Please design the back and sides of an outdoor meter box, 20,000 a year. Heights are from its lower edge, sides from the centreline.

- A cap slips over the outside, 198 mm wide inside, its roof 388.8 up. A cover closes the front 105 from the back's outer face.
- A mounting bridge takes M5 screws at 199 up, ±68.5, and has 6 mm locating holes at 223 up, ±68.5.
- Two earth lugs, 10 wide, take M5 screws at 99 up, -74 and +86. The first must not swing; its barrel lies 6 to 15 mm from its screw.
- The bottom's rear flange has 3 mm locating holes at 7 up, +16 and +83.

Conduit must be able to leave low in the back in any size from 1 to 2-1/2 inch (holes 34.9, 44, 50.4, 62.7, 75.4), and through each side at 1-1/2. Box and meter hang about 80 N on the wall screws. Keep the back at least 3 mm off wet masonry.

One folded channel gives back and sides without a seam. I stamp it from 1.2 mm galvanised DX51D and powder coat it, leaving the earthing patches bare.

Six pressed bosses, 4 mm high, hold the back off the wall; each has an 8 mm slug to knock out for its screw. The one at 127 up lies behind the bridge, which covers the back from 114 to 276 up, so its screw goes in only with the bridge out; the other five can be reached from the front. Plain sheet would give an M5 screw only 1.5 turns, so the four threads sit in drawn collars: 1.2 + 1.4, less 0.4 at the mouth, is 2.2 mm, nearly three turns.

The rear conduit sizes share one centre, 65 up. Their rings are cut through, hang on 2.5 mm ties and alternate by 0.5 mm in height, so each edge shows. The side knockouts are pressed back flush.

Two pegs, 5.4 mm at the root, enter the bridge's holes, and two small pips locate the bottom. Four stops surround the first earth lug's place. The pair beside its barrel leaves 0.25 mm a side; the other pair serves if the lug is turned round.

The model, in build123d:

```python
"""Body: x runs up from the lower edge, y to the left of the centreline as seen from the front, z out from the back's outer face."""

from build123d import *

BOTH = (1, -1)
ON = (Align.CENTER, Align.CENTER, Align.MIN)
M5 = 5
WIDTH, HEIGHT, DEPTH = 198, 390, 105
T = 1.2
BODY_H = HEIGHT - 2 * T
BOSS_D, BOSS_TOP, BOSS_H, BOSS_R, SLUG_D = 24, 14, 4, 3, 8
BOSS_ROWS, BOSS_SIDE = (28, 127, 357), 75
BOSSES = [(up, s * BOSS_SIDE) for up in BOSS_ROWS[::2] for s in BOTH] + [(up, 0) for up in BOSS_ROWS[1:]]
CONDUIT = {"2-1/2": 75.4, "2": 62.7, "1-1/2": 50.4, "1-1/4": 44, "1": 34.9}  # UL 50 knockouts
TIES = [(55, 175, 295)] * 3 + [(55, 145, 325), (55,)]
REAR_KO, RING_STEP, TIE_W, SLUG_TIES, CRACK = (65, 0), 0.5, 2.5, (90,), 0.1
BACK_KOS = [(REAR_KO, d, ties) for d, ties in zip(CONDUIT.values(), TIES)] + [(boss, SLUG_D, SLUG_TIES) for boss in BOSSES]
SIDE_KO = (50, 62)
KO_TIES = (90, 270)
METER_UP, PEG_UP, FIX_SIDE = 199, 223, 68.5  # the meter sits level with the bridge's screws
EARTH_UP, EARTH_SIDES = 99, (-74, 86)
BACK_SCREWS = [(METER_UP, s * FIX_SIDE) for s in BOTH] + [(EARTH_UP, side) for side in EARTH_SIDES]
COLLAR_H = 1.4
PEG = (3, 1.2)
PIP = (1.6, 0.6)
PIP_UP = 7
PIP_SIDES = (16, 83)
STOP_PITCH, STOP_L, STOP_W, STOP_H = (23.5, 14), 5, 3.5, 0.9


def symmetric(half):
    return [(-y, z) for y, z in reversed(half)] + half


BODY_LINE = symmetric([((WIDTH - T) / 2, T / 2), ((WIDTH - T) / 2, DEPTH)])


def bent(line, t, r=None):
    """Section of a sheet, t thick, with bends of inner radius r."""
    with BuildSketch() as section:
        with BuildLine():
            FilletPolyline(*line, radius=(r or t) + t / 2)
        trace(line_width=t)
    return section.sketch


def knockout(d, step, t=T):
    """A disc that stands a step out of the sheet."""
    Cylinder(d / 2, 4 * t, mode=Mode.SUBTRACT)
    with Locations((0, 0, step)):
        Cylinder(d / 2, t, align=ON)


def cracks(d, ties):
    """The cuts right through the sheet that leave a knockout on its ties; the paint seals them."""
    with BuildSketch() as cuts:
        Circle((d + CRACK) / 2)
        Circle((d - CRACK) / 2, mode=Mode.SUBTRACT)
        with Locations([Rot(Z=-angle) * Pos(0, d / 2) for angle in ties]):
            Rectangle(TIE_W + CRACK, TIE_W, mode=Mode.SUBTRACT)
    return cuts.sketch


def die_roll(d):
    """The furrow that shearing leaves round a knockout."""
    with Locations((0, 0, -RING_STEP / 2)):
        Torus(d / 2, 0.6, mode=Mode.SUBTRACT)


def dimple(d, h, t):
    with Locations((0, 0, t)):
        Cone(d / 2 + h, d / 2, h, align=ON)
    Cone(d / 2 + h, d / 2, h, align=ON, mode=Mode.SUBTRACT)


def body_form():
    """The channel with all that the forming die strikes into its back."""
    foot = BOSS_D / 2 + BOSS_R
    with BuildPart() as boss:
        with BuildSketch(Plane.XZ):
            add(bent([(0, T / 2 - BOSS_H), (BOSS_TOP / 2, T / 2 - BOSS_H), (BOSS_D / 2, T / 2), (foot, T / 2)], T, BOSS_R))
        revolve()
        with Locations((0, 0, -BOSS_H)):
            knockout(SLUG_D, -RING_STEP)
            die_roll(SLUG_D)
    with BuildPart() as stop:
        with BuildSketch(Plane.XZ):
            Trapezoid(STOP_L, STOP_H, 50, align=(Align.CENTER, Align.MIN))
        extrude(amount=STOP_W / 2, both=True)
    with BuildPart() as form:
        with BuildSketch(Plane.YZ):
            add(bent(BODY_LINE, T))
        extrude(amount=BODY_H)
        with Locations(BOSSES):
            Cylinder(foot, T, align=ON, mode=Mode.SUBTRACT)
            add(boss.part)
        with Locations(REAR_KO):  # the rings stand out and lie flush in turn
            for ring, (d, angles) in enumerate(zip(CONDUIT.values(), TIES)):
                knockout(d, 0 if ring % 2 else -RING_STEP)
                die_roll(d)
                with Locations([Rot(Z=-angle) * Pos(0, d / 2) for angle in angles]):
                    knockout(TIE_W, -RING_STEP)
        with Locations([(PEG_UP, s * FIX_SIDE) for s in BOTH]):  # pegs locate the bridge
            dimple(*PEG, T)
        with Locations([(PIP_UP, side) for side in PIP_SIDES]):  # pips locate the bottom for welding
            dimple(*PIP, T)
        with Locations((EARTH_UP, EARTH_SIDES[0])), GridLocations(*STOP_PITCH, 2, 2):  # stops keep the earth lug straight
            with Locations((0, 0, T)):
                add(stop.part)
            add(stop.part, mode=Mode.SUBTRACT)
        with Locations(BACK_SCREWS):  # screw collars with drawn-in mouths
            Cylinder((M5 + T) / 2, T + COLLAR_H, align=ON)
            Cone(M5 / 2 + 1.5, M5 / 2, T / 3, align=ON, mode=Mode.SUBTRACT)
    return form.part


def back_cracks():
    with BuildPart() as cuts:
        with BuildSketch():
            for place, d, ties in BACK_KOS:
                add(Pos(place) * cracks(d, ties))
        extrude(amount=BOSS_H + T, both=True)
    return cuts.part


sides = [Plane((SIDE_KO[0], s * WIDTH / 2, SIDE_KO[1]), x_dir=(1, 0, 0), z_dir=(0, -s, 0)) for s in BOTH]
with BuildPart() as body:
    add(body_form())
    with Locations(BACK_SCREWS):
        Hole(M5 / 2)
    with Locations(sides):  # these knockouts are cut and pressed back flush
        die_roll(CONDUIT["1-1/2"])
    with BuildSketch(*sides):
        add(cracks(CONDUIT["1-1/2"], KO_TIES))
    extrude(amount=2 * T, mode=Mode.SUBTRACT)
    add(back_cracks(), mode=Mode.SUBTRACT)

result = body.part
```
